A ball-screw nut in a robot's forearm raises and lowers the tool shaft as it spins. It needs a belt wheel on its end. The end face of the nut is the datum.

- Nut: nose Ø34.98, six M3 threads on Ø28, 7 mm deep, in the end face.
- Shaft through the middle: Ø20, sliding and turning.
- A fixed bearing ring, Ø48, lies 4 mm behind the face. Another pulley turns 6 mm in front of it.
- Belt: 3GT profile, 6 mm wide, 234 mm long, from a flanged 32-tooth pulley 56.5 mm away. It is slid on from the side.
- The motor runs at 5,000 rpm and the nut should run at about 3,300.
- Torque about 1 Nm at the 300 N peak push.

The wheel must run true at that speed. 24 are needed a year.

5,000 to 3,300 rpm from 32 teeth calls for 48, and the 234 mm belt then closes at 56.5 mm. The tip diameter is 45.1 mm.

Only 10 mm lie between the bearing ring and the other pulley, so the wheel wraps round the nut instead of sitting in front of it. A Ø35 recess, 3 mm deep, fits over the nose and centres the wheel; the screws only clamp. With a 7 mm rim this leaves 1 mm behind and 2 mm in front.

The web is 2.2 mm thick. In front of it a 1.8 mm recess hides the button heads, so nothing stands out toward the neighbour. The Ø22 bore clears the shaft by 1 mm.

I turn it from 6061, which keeps the spinning mass low, mill the true 3GT grooves, and turn the other end. There are no flanges, as the belt comes on sideways and the motor's pulley guides it.

CAD program (build123d, mm):

```python
"""Lift pulley. z = 0 is the rim's end toward the bearing ring; the nut's end face, the datum, lies at z = 3, and +z points away from the nut."""

import math
from build123d import *

CLEAR = {3: 3.4, 4: 4.5, 5: 5.5, 6: 6.6, 8: 9.0}
SMALL_LEAD = 0.3


def ring(pcd, count, start=0.0, at=(0, 0)):
    """Evenly spaced places on a bolt circle."""
    turns = [math.radians(start + 360 * k / count) for k in range(count)]
    return [(at[0] + pcd / 2 * math.cos(t), at[1] + pcd / 2 * math.sin(t)) for t in turns]


def polar(r, angle, at=(0, 0)):
    return ring(2 * r, 1, angle, at)[0]


ON = (Align.CENTER, Align.CENTER, Align.MIN)
NUT_D = 35
NUT_SCREWS = ring(28, 6)
BELT_PITCH = 3
PITCH_LINE = 0.38
TOOTH_DEPTH, TOOTH_ROOT, TOOTH_FLANK, TOOTH_OFFSET, TOOTH_TIP = 1.14, 0.85, 1.52, 0.61, 0.25  # the 3GT groove and its radii
LIFT_TEETH = (32, 48)
PULLEY_W, PULLEY_PILOT, PULLEY_SINK, PULLEY_BORE = 7, 3, 1.8, 22


def tip_radius(teeth):
    return teeth * BELT_PITCH / (2 * math.pi) - PITCH_LINE


def drill(spots, d, z0, z1):
    """Plain holes between two heights."""
    with Locations(*[(x, y, min(z0, z1)) for x, y in spots]):
        Cylinder(d / 2, abs(z1 - z0), align=ON, mode=Mode.SUBTRACT)


def pocket(sketch, z0, z1):
    extrude(Plane.XY.offset(z0) * sketch, amount=z1 - z0, dir=(0, 0, 1), mode=Mode.SUBTRACT)


def half_section(outline):
    """The section of a turned piece from its corners (diameter, z), some with a chamfer as a third figure."""
    with BuildSketch(Plane.XZ) as section:
        with BuildLine():
            Polyline(*[(c[0] / 2, c[1]) for c in outline], close=True)
        make_face()
        for d, z, size in (c for c in outline if len(c) == 3):
            chamfer(section.vertices().sort_by_distance((d / 2, z))[0], size)
    return section.sketch


def tooth_groove():
    """A 3GT groove, open toward +x, about the point where its middle meets the tip circle."""
    root, lean = (TOOTH_ROOT - TOOTH_DEPTH, 0), math.degrees(math.acos(TOOTH_OFFSET / (TOOTH_FLANK - TOOTH_ROOT)))
    with BuildSketch() as groove:
        with BuildLine():
            CenterArc(root, TOOTH_ROOT, 90 + lean, 180 - 2 * lean)
            flank = CenterArc(polar(TOOTH_ROOT - TOOTH_FLANK, 90 + lean, root), TOOTH_FLANK, 75, 15 + lean)
            mirror(flank, about=Plane.XZ)
            Line(flank @ 0, ((flank @ 0).X, -(flank @ 0).Y))
        make_face()
    return groove.sketch


def toothed(teeth):
    with BuildSketch() as plan:
        Circle(tip_radius(teeth))
        with PolarLocations(tip_radius(teeth), teeth):
            add(tooth_groove(), mode=Mode.SUBTRACT)
        fillet(plan.vertices().filter_by(lambda v: math.hypot(v.X, v.Y) > tip_radius(teeth) - 0.01), TOOTH_TIP)
    return plan.sketch


def tooth_gaps(teeth):
    with BuildSketch() as gaps:
        Circle(tip_radius(teeth) + 1)
        add(toothed(teeth), mode=Mode.SUBTRACT)
    return gaps.sketch


def nut_pulley_section(teeth):
    d, web = 2 * tip_radius(teeth), PULLEY_W - PULLEY_SINK
    return half_section([(NUT_D, 0, SMALL_LEAD), (d, 0, SMALL_LEAD), (d, PULLEY_W, SMALL_LEAD), (NUT_D, PULLEY_W), (NUT_D, web), (PULLEY_BORE, web), (PULLEY_BORE, PULLEY_PILOT), (NUT_D, PULLEY_PILOT)])


teeth = LIFT_TEETH[1]

with BuildPart() as part:
    revolve(nut_pulley_section(teeth), Axis.Z)
    pocket(tooth_gaps(teeth), 0, PULLEY_W)
    drill(NUT_SCREWS, CLEAR[3], 0, PULLEY_W)

result = part.part
```
